The top height of a lift table is set by sliding its limit switch along the base. Please design the flat carrier that makes this possible.

Datum is the floor below the switch's nominal centre, x along the rail. The rail's upright lip is 52 mm high, and the bend at its foot ends 14 mm above the floor. Two of its M6 threads are for your part, 24 mm up, at x = -69 and 31; the bolts' heads are 10 mm across flats. The switch's own bracket, 38 mm wide and 4 mm thick, is welded to your part from 34 mm up.

The switch must move 3 mm toward -x and 5 mm toward +x, and then stay put. Its rod pushes with only about 2 N. The place is dry and indoors. One per table: 500 a year.

With 2 N to hold, stiffness and clamping are easy, so 4 mm mild steel will do. The work is in the slots. They are 6.6 mm wide, with 8 mm between the centres of their ends. As the range is uneven, I centre them at x = -70 and 30, 1 mm off the threads. Then the switch has its 3 mm one way and 5 mm the other.

The strap is 128 mm long and runs from 15 to 48 mm above the floor. The lower edge clears the rail's bend by 1 mm, so the strap lies flat on the lip, and the upper edge stays below the lip's top. Above the bolt heads that leaves a 14 mm band for the bracket's weld, so a spanner still gets to the bolts.

Outline and slots are one laser cut, with no machining after it.

CAD program (build123d, mm):

```python
"""Limit strap. Lies against the near rail's lip; its slots set the top height. The origin lies on the floor under the switch."""

from build123d import *

CLEAR = {3: 3.4, 4: 4.5, 5: 5.5, 6: 6.6, 8: 9, 10: 11, 12: 12.2}  # screw holes; M12 is a close fit
SWITCH_HOLES_X, SWITCH_HOLES_Z = (-175, -125, -25, 25), 24
LIMIT_X = -56
LIMIT_BRACKET_T, LIMIT_STRAP_Z = 4, (15, 48)
LIMIT_SETTING = (-3, 5)  # along the slots; 1 toward +x gives 2 more height

slots = [(x - LIMIT_X - sum(LIMIT_SETTING) / 2, SWITCH_HOLES_Z) for x in SWITCH_HOLES_X[1:3]]
(first, _), (last, _), travel = *slots, LIMIT_SETTING[1] - LIMIT_SETTING[0]
with BuildPart() as strap:
    with BuildSketch(Plane.XZ):
        with Locations(((first + last) / 2, sum(LIMIT_STRAP_Z) / 2)):
            RectangleRounded(last - first + travel + 20, LIMIT_STRAP_Z[1] - LIMIT_STRAP_Z[0], 3)
        with Locations(*slots):
            SlotCenterToCenter(travel, CLEAR[6], mode=Mode.SUBTRACT)
    extrude(amount=LIMIT_BRACKET_T)

result = strap.part
```
